Design the fixed conductor of a 7.2 kV vacuum switch, 20,000 a year. From its outer terminal face, which sits on a 25 mm wide bar, it meets a copper cap with a 22.2 mm hole and a floor from 8.0 to 9.5 mm that is flat inside over 44.5 mm diameter, then a shield with an 18.1 mm hole and its underside at 13.2 mm, and finally a contact whose back lies at 26.0 mm with an 11.9 mm spigot reaching 1.9 mm down. Each joint takes a 0.1 mm layer and is made at about 820 °C; the part carries 450 A, 4.5 kA for 4 s and 410 N of thrust, and its M8 bolt enters 12 mm and is tightened to 9 N m while an open-ended spanner holds the part.

This piece carries the current and holds the vacuum, so it is one solid of oxygen-free copper. Turned from 44.5 mm bar, about three quarters would be chips. It is cold-headed, then turned, tapped and milled.

- **Boss:** 22 mm across and 9.6 mm long, so it stands 8 mm outside the cap. Two flats take a 19 mm spanner.
- **Flange:** 44.5 mm across and 1.5 mm thick, backing the soft cap's whole floor.
- **Pad:** 32 mm across, lifting the shield to its height.
- **Shank:** 17.9 mm, which centres the shield. Beside the threaded hole 201 mm² remains, or 2.2 A/mm² at 450 A.
- **Socket:** 12 mm across and 2 mm deep for the contact's spigot.

The M8 thread is 16 mm deep in a blind hole that ends at 21.2 mm. About 2.7 mm of solid copper remains below the socket to hold the vacuum. Heating leaves the thread soft, so the 9 N m must be proved by test.

CAD program (OpenSCAD, mm):

```openscad
// Fixed stem. Tapped boss with spanner flats, a flange that backs the soft cap's whole floor, a pad for the shield, and the shank.

$fn = 96;

THREAD_D = 8;
MOUTH_D = 8.4;
THREAD_DEPTH = 16;
DRILL_D = 6.8;
DRILL_DEPTH = 20;
DRILL_POINT = 140;
FILLER_T = 0.1;
CAP_D = 50.5;
CAP_R = 3;
FIXED_CAP_T = 1.5;
STEM_D = 18;
EDGE = 0.3;
BOSS_D = 22;
BOSS_PROUD = 8;
BOSS_FLATS = 19;
BOSS_FLATS_L = 7.5;
FLANGE_T = 1.5;
PAD_D = 32;
PAD_T = 2;
CONTACT_T = 5;
SOCKET_D = 12;
SOCKET_DEPTH = 2;
CONTACT_Z = 31;  // height at which the contacts meet
ROUND_PLAY = 0.1;
BOSS_L = BOSS_PROUD + FIXED_CAP_T + FILLER_T;
FIXED_STEM_L = CONTACT_Z - CONTACT_T - FILLER_T;
SHANK_D = STEM_D - ROUND_PLAY;
FLANGE_D = CAP_D - 2 * CAP_R;
eps = 0.01;

// The section that two flats take off a stem.
module beyond_flats(across) {
    difference() {
        square(CAP_D, center = true);
        square([CAP_D + 2 * eps, across], center = true);
    }
}

// The room of a blind, countersunk M8 hole that runs up from z = 0.
module terminal_hole() {
    point = DRILL_D / 2 / tan(DRILL_POINT / 2);
    rotate_extrude()
        polygon([
            [0, -eps],
            [MOUTH_D / 2 + eps, -eps],
            [THREAD_D / 2, (MOUTH_D - THREAD_D) / 2],
            [THREAD_D / 2, THREAD_DEPTH],
            [DRILL_D / 2, THREAD_DEPTH],
            [DRILL_D / 2, DRILL_DEPTH],
            [0, DRILL_DEPTH + point]
        ]);
}

// Boss, flange, pad and shank, with their rims chamfered.
module stem_body() {
    flange_top = BOSS_L + FLANGE_T;
    pad_top = flange_top + PAD_T;
    rotate_extrude()
        polygon([
            [0, 0],
            [BOSS_D / 2 - EDGE, 0],
            [BOSS_D / 2, EDGE],
            [BOSS_D / 2, BOSS_L],
            [FLANGE_D / 2 - EDGE, BOSS_L],
            [FLANGE_D / 2, BOSS_L + EDGE],
            [FLANGE_D / 2, flange_top],
            [PAD_D / 2, flange_top],
            [PAD_D / 2, pad_top - EDGE],
            [PAD_D / 2 - EDGE, pad_top],
            [SHANK_D / 2, pad_top],
            [SHANK_D / 2, FIXED_STEM_L - EDGE],
            [SHANK_D / 2 - EDGE, FIXED_STEM_L],
            [0, FIXED_STEM_L]
        ]);
}

difference() {
    stem_body();
    translate([0, 0, -eps])
        linear_extrude(BOSS_FLATS_L + eps)
            beyond_flats(BOSS_FLATS);
    translate([0, 0, FIXED_STEM_L - SOCKET_DEPTH])
        cylinder(d = SOCKET_D, h = SOCKET_DEPTH + eps);
    terminal_hole();
}
```
